Room air must be kept away from two Peltier modules between a cooled plate and its heat sink, as it would leave water on their cold faces. Counted from the modules' common centre, the plate is 112 mm wide and reaches from y −46 to 48 with 4 mm corners, the sink below is 112 × 106 mm, and their faces stand 3.5 mm apart when the modules are clamped. The seal, of which 2,000 are needed a year, must keep clear of the 40 mm square modules at x ±27.5, the clamping screws at (±27.5, ±25) and two 27 × 9 mm pockets at y ±26, may lie on the flush 9 mm screw heads at (±49, ±37), must take hardly any of the modules' clamping force, and is shaken at 0 to 105 °C.

What is asked is a soft, closed wall round everything in the stack. I cut one frame from adhesive closed-cell silicone foam: it stands the heat, takes up no water, and has no joint where air could enter. A steel-rule die suits such a flat shape.

The foam is 5 mm thick when free and is squeezed to 3.5 mm, or by 30%. That keeps it pressed to both faces, yet it yields easily enough to leave the clamping force to the modules.

The window is 98 × 64 mm with 8 mm corners. It passes the modules and the pockets by 1.5 mm, and the clamping screws lie inside it. The frame also covers the flush screw heads of the sink, so no air comes up through their holes.

The outline stays 2 mm inside the plate's edge, which leaves room for the squeezed foam to swell. The frame is then 5 mm wide at the sides, 12 mm in front and 14 mm behind.

CAD program (build123d, mm):

```python
"""Gasket."""

from build123d import *

GASKET_T, GASKET_INSET, GASKET_WINDOW = 5, 2, (98, 64, 8)  # drawn free; it is squeezed by 30%
PLATE_W = 112
PLATE_FRONT = -53
PLATE_REAR = 48
PLATE_R = 4
LIP_L = 7
PLATE_L, PLATE_Y = PLATE_REAR - PLATE_FRONT - LIP_L, (PLATE_REAR + PLATE_FRONT + LIP_L) / 2  # without the lip
CUT = Mode.SUBTRACT


def rounded(w, l, r, x=0, y=0):
    with BuildSketch() as s, Locations((x, y)):
        RectangleRounded(w, l, r)
    return s.sketch


def plate_outline(grow=0):
    """The cooled plate's outline where the gasket meets it; at the plate's top, a lip juts LIP_L further forward, to PLATE_FRONT."""
    return rounded(PLATE_W + 2 * grow, PLATE_L + 2 * grow, PLATE_R + grow, y=PLATE_Y)


with BuildPart() as p:
    with BuildSketch():
        add(plate_outline(-GASKET_INSET))
        RectangleRounded(*GASKET_WINDOW, mode=CUT)
    extrude(amount=GASKET_T)

result = p.part
```
